- Guides a relief plate in the floor of a pool robot's suction room and backs its spring, so that water still flows when the filter clogs.
- Datum: centre of the port, on the floor's inner face; z up.
- Port: 14 x 56, with a raised rim 18 x 60 outside, its corners rounded to 6, and its seat at z 3. A 10 mm bridge crosses its middle, flush with the floor, with a 4.6 mm hole through 3 mm.
- Plate: 17.4 x 59.4 x 2, its corners rounded to 5.7, with an 8.6 mm hole in the middle. It must lift 6 mm and stop there, without tilting off its seat.
- Spring: 12 outside, 0.8 wire, 17 long when shut, standing on the plate round its hole; 3 N shut, 5.5 N open.
- Room: a basket's edge 13 mm from the centre on one long side, a wall 14 mm on the other.
- Chlorinated water; 80,000 a year.

Three jobs meet here: guide the plate, stop it after 6 mm and hold the spring, all without blocking the water. One PP hood does them. The forces are only a few newtons, so PP is strong enough, and it resists chlorine.

A central boss, 8.4 mm at the top, runs through the plate's 8.6 mm hole and inside the spring. A single 4.2 mm thread-forming screw from below the floor bites about 10 mm into it. The hood's walls, about 2.1 mm thick, stand 0.3 mm off the plate at full lift and keep it from turning.

The roof's underside is at z 22, which leaves the spring its 17 mm. Two ribs reach down to z 11 and stop the plate at two places 36 mm apart, so it stays level. Both long sides are open over 44 mm; with the plate up they pass about 2 x 43 x 6 = 520 mm². The hood is 22.6 mm wide and clears both neighbours.

The model, in build123d:

```python
"""Bypass cover, round the port's centre; the floor's inner face, the brief's z 0, lies at z 19 here."""

import math
from build123d import *

DRAFT = 1.0
RIB_DRAFT = 0.6
PILOT = 3.3
BOSS = 8.4
HULL_WALL = 3
FLOOR_Z = 16
BYPASS_SPRING_LENGTH = 17
BYPASS = (14, 56)
BYPASS_SEAT = 22
BYPASS_PLATE = 2
BYPASS_LIFT = 6
BYPASS_ROOF = BYPASS_SEAT + BYPASS_PLATE + BYPASS_SPRING_LENGTH


def lean(height, angle=DRAFT):
    return abs(height) * math.tan(math.radians(angle))


def outline(points, radius=0):
    """A polygon; radius rounds every corner, or one radius is given for each."""
    face = Face(Wire.make_polygon(points))
    for point, r in zip(points, radius if isinstance(radius, list) else [radius] * len(points)):
        if r:
            face = face.fillet_2d(r, [face.vertices().sort_by_distance(point)[0]])
    return face


def drafted(face, z0, z1, draft=DRAFT):
    """A face that lies at z0, extruded to z1 and narrowing by the draft."""
    solid = Solid.extrude(Pos(0, 0, z0) * face, (0, 0, z1 - z0))
    return solid.draft([f for f in solid.faces() if abs(f.normal_at().Z) < 0.5], Plane((0, 0, z0), z_dir=(0, 0, z1 - z0)), draft) if draft else solid


def slab(width, length, radius, z0, z1, at=(0, 0), draft=DRAFT):
    """A rounded block that has its sizes at z0 and narrows toward z1."""
    return drafted(outline([(at[0] + a * width / 2, at[1] + b * length / 2) for a, b in ((-1, -1), (1, -1), (1, 1), (-1, 1))], radius), z0, z1, draft)


def peg(d, z0, z1, at=(0, 0), draft=RIB_DRAFT):
    """A round post or core pin that has its diameter at z0 and narrows toward z1."""
    seat = Plane((at[0], at[1], z0), x_dir=(1, 0, 0), z_dir=(0, 0, z1 - z0))
    return Solid.make_cone(d / 2, d / 2 - lean(z1 - z0, draft), abs(z1 - z0), seat) if draft else Solid.make_cylinder(d / 2, abs(z1 - z0), seat)


def rib(a, b, root, z0, z1, draft=RIB_DRAFT):
    """A straight rib from a to b that thins from z0 toward z1."""
    way = Vector(b) - Vector(a)
    return Pos((Vector(a) + Vector(b)) / 2) * Rot(0, 0, math.degrees(math.atan2(way.Y, way.X))) * slab(way.length, root, 0, z0, z1, draft=draft)


def flipped(shape):
    return shape.mirror(Plane.YZ)


def pair(*shapes):
    return [s for shape in shapes for s in (shape, flipped(shape))]


seat, stop = FLOOR_Z + HULL_WALL, BYPASS_SEAT + BYPASS_PLATE + BYPASS_LIFT
with BuildPart() as cover:
    add(slab(BYPASS[0] + 8.6, BYPASS[1] + 8.6, 8.3, seat, BYPASS_ROOF + 2.4))
    fillet(cover.faces().sort_by(Axis.Z)[-1].edges(), 3)
    inside = [peg(BOSS, BYPASS_ROOF + 1, seat), *(rib((-5, y), (5, y), 1.6, BYPASS_ROOF + 1, stop) for y in (18, -18))]
    add(slab(BYPASS[0] + 4.4, BYPASS[1] + 4.4, 6.2, seat, BYPASS_ROOF) - inside, mode=Mode.SUBTRACT)
    add(pair(slab(8, BYPASS[1] - 12, 0, seat, stop + 2, (BYPASS[0] / 2 + 3, 0), 3)), mode=Mode.SUBTRACT)
    add(peg(PILOT + 0.2, seat, BYPASS_ROOF), mode=Mode.SUBTRACT)

result = cover.part
```
